A helicopter's fuel bay needs a fire barrier at each end, one of them facing the engine. It must hold back an 1,100 °C flame for 15 minutes.

The barrier lies against two steel posts, each 40 mm wide, with their centres 800 mm apart. Frame tubes leave 800 mm of height between them. Each post has M5 threads 150, 330 and 650 mm above the lower tube, in inserts whose heads stand 1 mm proud. Fuel hose and pump cable pass through 25 mm grommets for 1 mm sheet, 240 mm each side of the middle and 750 mm up. A rubber buffer, 600 × 60 mm, presses the tanks' fore-and-aft load of up to 10 kN against the barrier at 390 mm, where a 40 mm cross tube lies behind it. Yearly need: 60.

Aluminium melts at about 660 °C, so it can't do this job. Stainless 304 melts near 1,400 °C and doesn't rust in a damp bay. A flame test still has to prove the barrier with its grommets and the fire sealant round its edges.

A flat sheet of 0.76 mm is enough, because it needn't carry the buffer's push: it gives by 1 mm and then lies on the cross tube, which takes that push at about 0.4 MPa over 600 × 40 mm. The sheet weighs 4 kg. Thicker sheet would add mass without helping the posts.

It measures 832 × 792 mm. That covers both posts and leaves 4 mm at every edge, so that it goes into a welded frame that isn't quite square. The sheet alone doesn't stop a flame: it would pass through the 4 mm gaps above and below, and through the 1 mm that the insert heads leave at the posts. Once the sheet is screwed on, fire sealant must close it all round, and fill the grommets round hose and cable. The 8 mm corner radii keep clear of weld beads. Six 5.5 mm holes take the M5 screws, and two of 25 mm take the grommets. Everything is laser-cut in one go, with no bends.

The part in CadQuery (millimetres):

```python
"""Firewall, drawn flat: y is the height, and the top of the lower frame tube lies at y = 450."""

import cadquery as cq

TUBE = 40  # the main frame tubes
CLEAR = {3: 3.4, 4: 4.5, 5: 5.5, 6: 6.6, 8: 9, 10: 11, 12: 13.5, 14: 15.5, 16: 17.5}
FRAME_X = 400
FLOOR_Z = 430
TOP_Z = 1270
POST_SCREW_Z = (600, 780, 1100)  # in the posts, for the firewalls
FIREWALL_T, FIREWALL_HOLES = 0.76, [(-240, 1200), (240, 1200)]

CLEAR_H = TOP_Z - FLOOR_Z - TUBE


def plate(outline, thick, holes):
    """A flat piece; holes are (diameter, points)."""
    flat = cq.Workplane("XY").placeSketch(outline).extrude(thick)
    for d, points in holes:
        flat = flat.cut(cq.Workplane("XY").pushPoints(points).circle(d / 2).extrude(thick))
    return flat


FIREWALL_SCREWS = [(side * FRAME_X, z) for side in (1, -1) for z in POST_SCREW_Z]


def make_firewall():
    outline = (
        cq.Sketch()
        .push([(0, (FLOOR_Z + TOP_Z) / 2)])
        .rect(2 * FRAME_X + TUBE - 8, CLEAR_H - 8)
        .reset()
        .vertices()
        .fillet(8)
        .reset()
    )
    return plate(outline, FIREWALL_T, [(CLEAR[5], FIREWALL_SCREWS), (25, FIREWALL_HOLES)])


result = make_firewall()
```
